An air cylinder works between two upright posts of a sewing station and tries to push them apart or draw them together. A member between the posts must take this force.

1. It joins two steel end feet, whose facing sides are 489 mm apart. Each foot is 22 mm high and at least 44 mm wide, and the force acts at its centre.
2. Force along the line between the feet: 720 N in tension, 620 N in compression, reversing with every panel.
3. Two self-adhesive cable mounts, 19 mm square, sit on its rear side, 132 and 352 mm from one end.
4. Indoors, with lint; painted together with the feet.
5. Yearly need: 60.

Compression decides this piece, not tension. A flat steel bar of 22 × 6 mm carries 720 N at 5.5 MPa, which is nothing. As a strut 489 mm long with pinned ends it buckles at π²EI/L² = 3,400 N, over five times the 620 N it sees. A 3 mm bar of the same height would buckle at about 430 N and fail.

The height of 22 mm matches the feet, so the weld can run the full height on both sides, and it gives the 19 mm cable mounts a flat seat.

The bar is sawn square from stock flat and has no holes. Mild steel welds to the feet without preparation, and the three are then coated as one piece.

The model, in CadQuery:

```python
"""Tie bar. x = 0 is the outer face of one foot, so the bar itself starts at x = 10, the end from which the cable mounts are measured; its rear side looks to +Y."""

import cadquery as cq

TUBE_W = 50
TUBE_D = 100
POST_X = 112
STACK_X = -472
POST_LEFT = POST_X - TUBE_W / 2
TIE_H, TIE_T, TIE_FOOT_T = 22, 6, 10
TIE_L = POST_LEFT - (STACK_X + TUBE_D / 2)

result = (
    cq.Workplane("XY")
    .box(TIE_L - 2 * TIE_FOOT_T, TIE_T, TIE_H, centered=(False, True, True))
    .translate((TIE_FOOT_T, 0, 0))
)
```
